- Fixed core of a small quadcopter motor: holds bearings and stator, and bolts to the arm.
- Datum: arm's top face z 0, motor axis; mm.
- Arm: 3 thick, with an 8 mm hole on the motor axis for the shaft's end and clip; M3 x 6 screws come from below at radius 8 (45° and 225°) and 9.5 (135° and 315°).
- Two bearings 3 x 8 x 3. The shaft's clip and shim bear on the lower one from beneath; a shaft collar sits at z 9, on the upper one.
- Stator: bore 9.64, from z 4.2 to 8.2, bonded on. Its windings hang down to z 3.5, and its three phase leads go down into a slot in the arm, 6.4 to 12.4 from the axis, at 180° (left motors) or 270° (right motors).
- A steel ring, 24.4 to 26 across, spins above z 3.5.
- Thrust 4.5 N upward, torque up to 0.05 N m, 18,500 rpm.
- Grass, dust, and heat from the windings.
- 12,000 a year.

Bearings and stator must share one axis at 18,500 rpm, so the base is turned, and its foot is milled afterward. Aluminium 6061-T6 is light and spreads the heat of the windings.

The tube is 9.6 mm outside, with a 7.99 mm seat at each end for a light press on the bearings. A step of 6.9 mm bore parts them and touches only their outer rings. Thrust pulls the shaft upward, and the clip pushes the lower bearing against this step, so the press fit doesn't have to hold it.

An 11 mm shoulder sets the stator at z = 4.2. The foot is 3 mm thick, which uses the screws' full 3 mm of reach and leaves 0.5 mm under the windings and the spinning ring. Only four lobes, 5.4 mm wide, reach out to the M3 threads; the rest is cut away for weight and to let the phase leads pass.

The part in build123d (millimetres):

```python
"""Motor base."""

import math
from build123d import *

M3 = 3
MOTOR_HOLES = [(8, 45), (9.5, 135), (8, 225), (9.5, 315)]  # radius, angle: the standard 16 x 19 M3 motor cross
STACK_Z = 4.2
BASE_T, LOBE_R, TUBE_OD, SHOULDER_D, STEP_D = 3, 2.7, 9.6, 11, 6.9
BEARING_W = 3
BEARING_SEAT = 7.99
TUBE_TOP = 9
LEAD_IN = 0.3
MIN = (Align.CENTER, Align.CENTER, Align.MIN)


def polar(radius, angle, about=(0, 0)):
    return about[0] + radius * math.cos(math.radians(angle)), about[1] + radius * math.sin(math.radians(angle))


def profile(points):
    """A face through (x, y) corners; a third number rounds its corner."""
    turn = sum(a[0] * b[1] - b[0] * a[1] for a, b in zip(points, [*points[1:], points[0]]))
    face = Face(Wire.make_polygon([p[:2] for p in (points if turn > 0 else points[::-1])]))
    for x, y, *radius in points:
        if radius:
            face = face.fillet_2d(radius[0], [face.vertices().sort_by_distance((x, y, 0))[0]])
    return face


def turned(points):
    """A solid of revolution about z through (radius, height) corners."""
    return Solid.revolve(Plane.XZ * profile(points), 360, Axis.Z)


with BuildPart() as base:
    with BuildSketch() as foot:
        Circle(SHOULDER_D / 2 + 0.7)
        for radius, angle in MOTOR_HOLES:
            with Locations(Rot(0, 0, angle) * Pos(radius / 2, 0)):
                SlotCenterToCenter(radius, 2 * LOBE_R)
        fillet([v for v in foot.vertices() if abs(Vector(v).length - SHOULDER_D / 2 - 0.7) < 0.01 and abs(v.Y) > 0.01], 2.1)
    extrude(amount=BASE_T)
    Cylinder(SHOULDER_D / 2, STACK_Z, align=MIN)
    Cylinder(TUBE_OD / 2, TUBE_TOP, align=MIN)
    chamfer(base.edges().group_by(Axis.Z)[-1], LEAD_IN / 2)
    seat = BEARING_SEAT / 2
    add(turned([(0, 0), (seat + LEAD_IN, 0), (seat, LEAD_IN), (seat, BEARING_W), (STEP_D / 2, BEARING_W), (STEP_D / 2, TUBE_TOP - BEARING_W),
                (seat, TUBE_TOP - BEARING_W),
                (seat, TUBE_TOP - LEAD_IN), (seat + LEAD_IN, TUBE_TOP), (0, TUBE_TOP)]), mode=Mode.SUBTRACT)
    with Locations(*[polar(*hole) for hole in MOTOR_HOLES]):
        Cylinder(M3 / 2, BASE_T, align=MIN, mode=Mode.SUBTRACT)

result = base.part
```
